A toy robot's arm turns with an acetal wheel of 8.8 mm radius that has twelve round notches, 0.6 mm deep and 1.05 mm in radius, and a spring must make it click and hold it against about 25 N mm of arm weight, with a factor of two in hand, yet let a child turn it. The spring sits in two pockets of the trunk shell: measured from the wheel's axis their backs lie 10.15 mm away, and to each side they begin at 11.7 mm and end at 12.85 mm; they are 7.4 mm long along the axis, with at least 5 mm free behind the middle of the span between them. The wheel has 0.1 mm of play all round in its bearings. It works dry or greased, indoors, and 200,000 are needed yearly.

A straight beam across the two pockets, with a nose in the middle, is spring and catch in one. Acetal bends often without tiring, but on a wheel that is acetal too it wants a little grease against squeak and wear. Moulded on edge, the strip needs no slide.

The strip is 25.4 mm long, 7 mm wide and 1.45 mm thick. Its nose has a radius of 1 mm, just under the notch's, and stands 0.9 mm proud, which keeps the beam 0.3 mm clear of the wheel. That bends the beam 0.4 mm in a notch and 1.0 mm on a crest, or 0.3 and 0.9 mm once it has pushed the wheel back through its play.

Over the free 23.4 mm, with 2,700 MPa for acetal, it presses with 5.4 N in the notch, the play taken up. The notch's edge meets the nose at about 65°, so when new it holds 5.4 × tan 65° × 8.8 = 102 N mm before friction, four times the arm's weight. Even if friction doubles that, a child needs only about 2 N at the hand, some 100 mm from the axle. On a crest the force is at most 18 N and the bending stress 18 × 23.4 / 4 / 2.45 = 43 MPa, two thirds of what acetal yields at.

But acetal that stays bent loses about half its force within months. The strip then still holds about 51 N mm before friction, just twice the arm's weight. That sets its thickness: at 1.15 mm it would press half as hard and end at only about 25 N mm, half of the 50 N mm needed, and grease leaves little friction to make that up.

The model, in CadQuery:

```python
"""Detent strip. X runs along it and Y away from the wheel, whose axis lies at Y = -8.7, parallel to Z."""

import cadquery as cq

DETENT_R = 8.8
DETENT_DEEP = 0.6
DETENT_NOSE = 1
DETENT_PRESS = 0.4
STRIP_HALF, STRIP_T, STRIP_W, STRIP_Z = 12.7, 1.45, 7, 8.7  # thick enough to hold the arm when half the force has gone

nose = (
    cq.Workplane("XY")
    .center(0, DETENT_R - DETENT_DEEP - DETENT_PRESS + DETENT_NOSE - STRIP_Z)
    .circle(DETENT_NOSE)
    .extrude(STRIP_W / 2, both=True)
)

strip = (
    cq.Workplane("XY")
    .box(2 * STRIP_HALF, STRIP_T, STRIP_W, centered=(True, False, True))
    .union(nose)
)

result = strip
```
